This part holds the security bolt in a cabinet door. Distances are from the door's outer face, positive inward; the door is 2.66 sheet and its hole is yours to size.

The bolt is M12 × 30 with a five-sided head, 23 across its corners and 9 high. Behind the head it has a waist, 9 in diameter and 15.5 long, then thread to the tip. Screwed home, its tip must reach 36 and enter a latch cam whose face is at 31.2. Backed out by 5.25, it must clear the cam and stay captive, for which a 3 × 6 dowel pin is available. A standard socket key tightens it to 10 N·m.

A padlock with a 9.5 shackle must go on only when the bolt is home. Vandals will try to grip the head. It lives outdoors; 400 a year.

Bolt length and tip position put the head's seat at 6. Round it I turn a cup from 304 bar: 36 outside, 32 inside, standing 20 out of the door. That shrouds the head from pliers and leaves 4.5 all round it for the key. The door's hole is 36.3. A 40 shoulder bears on the inside of the sheet, so the cup can't be pulled out, and it is welded there.

Behind the seat a 22 boss, tapped M12, runs to 30.5, just short of the cam. Home, it holds 9 mm of thread. At 10 N·m the bolt pulls about 4 kN, some 17 MPa in the boss.

The pin's hole is drilled from the side at 14.75. The pin lies in the waist and stops the thread's shoulder after exactly 5.25.

Two 11 holes for the shackle are centred 9 outside the door. With the bolt home the head ends at 3 outside and the shackle passes. Backed out, the head leaves only 6 mm of the hole open.

The part in FreeCAD (millimetres):

```python
"""Bolt cup."""

import FreeCAD as App
import Part
from FreeCAD import Vector

T = 2.66  # the door's sheet, 12 gauge
CAM_Y = 31.2
PENTA_SEAT = 6
PENTA_TRAVEL = 5.25
PENTA_WAIST, KEEPER, CUP_BOSS_D = (9, 15.5), (3, 6), 22  # diameter and length of the bolt's waist, and of the pin that keeps it captive
KEEPER_Z = PENTA_SEAT - PENTA_TRAVEL + PENTA_WAIST[1] - KEEPER[0] / 2
CUP_OUT, PADLOCK_Y, PADLOCK_D = 20, -9, 11  # for a shackle of 9.5


def cylinder(radius, bottom, top):
    """An upright cylinder about the Z axis."""
    return Part.makeCylinder(radius, top - bottom, Vector(0, 0, bottom))


def make_bolt_cup():
    """The padlock's shackle passes over the bolt's head, but only once the bolt is home in the cam."""
    skirt = cylinder(18, -CUP_OUT, T)
    flange = cylinder(20, T, PENTA_SEAT + 3)
    boss = cylinder(CUP_BOSS_D / 2, PENTA_SEAT + 3, CAM_Y - 0.7)
    cup = skirt.multiFuse([flange, boss]).removeSplitter()

    cup = cup.cut(cylinder(16, -CUP_OUT, PENTA_SEAT))
    cup = cup.cut(cylinder(6, 0, CAM_Y - 0.7))

    keeper_hole = Part.makeCylinder(KEEPER[0] / 2, 2 * KEEPER[1],
                                    Vector(0, CUP_BOSS_D / 2 - KEEPER[1], KEEPER_Z), Vector(0, 1, 0))
    padlock_hole = Part.makeCylinder(PADLOCK_D / 2, 40, Vector(0, -20, PADLOCK_Y), Vector(0, 1, 0))
    return cup.cut(keeper_hole).cut(padlock_hole).removeSplitter()


result = make_bolt_cup()
Part.show(result)
```
